This part forms the floor, back, roof and upper front of a light-tight chamber in which a camera looks down on samples. Heights z are from the bench, y runs back from the cabinet's face, x from its middle. The floor lies on a base at z 20, with M4 threads at x ±135, y 130 and 330. Side walls close it at x ±163.3. A 3 mm front plate has its rear face at y 6 and its top at z 462. The cabinet's rear panel is at y 380. The camera's plate needs a seat at z 590, centred on x 0, y 192, with four M4 screws on a 94 mm square and passage for a 54 mm lens; together they weigh 1.3 kg. A filter drive hangs from M4 studs at x ±98, y 242. The roof also takes a power supply, a controller, six M12 cable glands and two earth studs. No light may enter. We build 300 a year.

Every joint in a dark chamber is a possible leak, so I make four of its faces from one sheet with three bends. It is 1.2 mm steel, laser-cut, bent and coated matt black.

The floor starts at y 6, against the front plate. The back stands at y 373, 7 mm clear of the rear panel. The roof's top is at z 590. From there the front comes down to z 447 and laps 15 mm behind the front plate, so that this joint is not a bare butt.

The roof's holes are cut in the flat. The lens gets 58 mm, 2 mm all round. The camera plate and the controller get holes for pressed-in nuts and standoffs, since this sheet is too thin to tap. The six glands stand in a row at y 300, behind the camera.

The floor holes are 5.5 mm for M4 screws, which lets the chamber be shifted to suit the front before it is tightened.

CAD program (FreeCAD, mm):

```python
"""Darkroom body."""

import FreeCAD as App
import Part
from FreeCAD import Vector

T, PLATE = 1.2, 3  # this sheet, bent at an inside radius of one thickness, and the flat front plate
M3_CLEAR = 3.4
M3_CLINCH = 4.2
M4_CLINCH = 5.4
FOOT_H = 12
BASE_T = 8
DECK = FOOT_H + BASE_T
BROW = 462
DRAWER_X = 150
DRAWER_L = 324
HOME = 30
SLIDE_T = 13.3
DARK_X, DARK_FRONT, DARK_BACK, ROOF = DRAWER_X + SLIDE_T, 2 * PLATE, 373, 590
AXIS_Y = HOME + DRAWER_L / 2
FLOOR_SCREWS = [(s * 135, y) for s in (-1, 1) for y in (130, 330)]  # over the base's M4 threads
FLOOR_HOLE = 5.5  # wide for M4: lets the darkroom be shifted to suit the cabinet's front
LAP_Z = BROW - 15
PORT_D = 58
MOUNT_SCREWS = [(i * 47, j * 47) for i in (-1, 1) for j in (-1, 1)]
FILTER_R = 50
WHEEL_Y = AXIS_Y + FILTER_R
BRACKET_STUD = 98
SUPPLY = (-112, 190)
SUPPLY_SCREWS = [(0, -39), (0, 39)]
BOARD = (112, 165)
BOARD_W = 80
BOARD_L = 120
BOARD_HOLES = [(i * (BOARD_W / 2 - 5), j * (BOARD_L / 2 - 5)) for i in (-1, 1) for j in (-1, 1)]
GLANDS = {name: (15 + 25 * i, 300) for i, name in enumerate(("left lamp", "motor", "home", "lens", "door", "right lamp"))}  # one cable each
GLAND_D, ROOF_EARTH, MAINS_EARTH = 12, (-112, 310), (-75, 335)


def span(half, middle=0):
    return middle - half, middle + half


def about(centre, points):
    return [(centre[0] + x, centre[1] + y) for x, y in points]


def rods(d, length, points, z):
    return [Part.makeCylinder(d / 2, length, Vector(x, y, z)) for x, y in points]


def folded(outer, inner, reach, t=T, r=T):
    """A bent strip of sheet between two (y, z) lines; reach is its extent along x."""
    profile = [Vector(reach[0], y, z) for y, z in outer + inner[::-1]]
    face = Part.Face(Part.makePolygon(profile + profile[:1]))
    strip = face.extrude(Vector(reach[1] - reach[0], 0, 0))
    for line, radius in ((outer, r + t), (inner, r)):
        bends = [Vector(sum(reach) / 2, y, z) for y, z in line[1:-1]]
        edges = [e for e in strip.Edges if any(e.CenterOfMass.distanceToPoint(b) < 0.01 for b in bends)]
        strip = strip.makeFillet(radius, edges)
    return strip


body = folded([(DARK_FRONT, DECK), (DARK_BACK, DECK), (DARK_BACK, ROOF), (DARK_FRONT, ROOF), (DARK_FRONT, LAP_Z)],
              [(DARK_FRONT, DECK + T), (DARK_BACK - T, DECK + T), (DARK_BACK - T, ROOF - T), (DARK_FRONT + T, ROOF - T),
               (DARK_FRONT + T, LAP_Z)], span(DARK_X))

holes = rods(FLOOR_HOLE, 3 * T, FLOOR_SCREWS, DECK - T)
for d, points in (
    (PORT_D, [(0, AXIS_Y)]),
    (M4_CLINCH, about((0, AXIS_Y), MOUNT_SCREWS)),
    (4, [(-BRACKET_STUD, WHEEL_Y), (BRACKET_STUD, WHEEL_Y), ROOF_EARTH, MAINS_EARTH]),
    (M3_CLEAR, about(SUPPLY, SUPPLY_SCREWS)),
    (M3_CLINCH, about(BOARD, BOARD_HOLES)),
    (GLAND_D + 0.3, GLANDS.values()),
):
    holes += rods(d, 3 * T, points, ROOF - 2 * T)

result = body.cut(holes)
Part.show(result)
```
